Light for a dividing head's glass circle comes from a 3 W lamp, and this part holds it with its condenser. Changing the lamp must not disturb the optics. Measure out from the spindle's axis and back from the rear face of the optical bridge. The bridge is 22 mm thick and its side face is 88 mm out; fix to that, by its two M4 threads, 8 mm deep, which lie midway through the thickness and 9 mm to each side of the radius on which the light passes. The circle, 144 mm across, turns at 4 to 10 mm, with a 92 mm hub flange to 20 mm. Light must pass forward through it at 66 mm radius. The condenser is 14 mm across and 9 mm long, and starts 3 mm behind the glass. The lamp screws in by an 8 mm length of M12 x 1, with a 9 mm bulb reaching 28 mm further. It is changed from the side. This part goes in after the spindle and circle. Yearly need: 200.

Since the circle is already in place, the bar has to slide on from outside the rim. It is an L: a 10 mm leg screws to the bridge's side face, and an arm reaches in 3 mm behind the glass. The leg passes 16 mm outside the rim, and the arm stops at 53 mm radius, 7 mm from the hub's flange.

The condenser sits in a 14 mm pocket, 9 mm deep, against a shoulder, and is glued there so that it can't creep forward onto the glass. An 8 mm hole leads on to the lamp's bore, which comes in from the outer face 34 mm behind the bridge. The bore is M12 x 1 for 10 mm, then 11 mm in diameter to a depth of 39 mm, so the bulb reaches across the light's axis with 1 mm of air round it. The lamp unscrews outward while bar and condenser stay put.

Milled aluminium leads off the lamp's heat, and is black anodised against stray light.

CAD program (CadQuery, mm):

```python
"""Lamp bar. x runs out from the spindle's axis and z back along it; the bridge's rear face is at z = 64."""

import cadquery as cq

FRONT_BOSS = 42
GLASS_T = 6
GLASS_Y = 68
READ_R = 66
OPTIC_D = 14
BRIDGE_HALF = 88
BRIDGE_T = 22
BAR_IN = 53
BAR_B = 30
BAR_SCREWS = (-9, 9)
LEG_T = 10
BRIDGE_MID = FRONT_BOSS + BRIDGE_T / 2
GLASS_END = GLASS_Y + GLASS_T
CONDENSER_AT, CONDENSER_L, LAMP_AT, LAMP_BAR = GLASS_END + 3, 9, 98, (46, 110)


def block(x, y, z):
    """A box between two values of x, y and z."""
    size, corner = [abs(b - a) for a, b in (x, y, z)], tuple(min(pair) for pair in (x, y, z))
    return cq.Workplane("XY", origin=corner).box(*size, centered=False)


LAMP_SEAT, LAMP_DEEP = BRIDGE_HALF + LEG_T, 39

result = (
    block((BAR_IN, LAMP_SEAT), (-BAR_B / 2, BAR_B / 2), LAMP_BAR)
    .cut(block((0, BRIDGE_HALF), (-BAR_B, BAR_B), (0, CONDENSER_AT)))
    .copyWorkplane(cq.Workplane("YX", origin=(READ_R, 0, CONDENSER_AT)))
    .pushPoints([(0, 0)])
    .cboreHole(2 * 4, OPTIC_D, CONDENSER_L, LAMP_AT - CONDENSER_AT)
    .copyWorkplane(cq.Workplane("YZ", origin=(LAMP_SEAT, 0, 0)))
    .pushPoints([(0, LAMP_AT)])
    .cboreHole(2 * 5.5, 2 * 6, 10, LAMP_DEEP)  # M12 x 1 for the lamp
    .copyWorkplane(cq.Workplane("YZ", origin=(LAMP_SEAT, 0, 0)))
    .pushPoints([(y, BRIDGE_MID) for y in BAR_SCREWS])
    .hole(2 * 2.25, LEG_T)
)
```
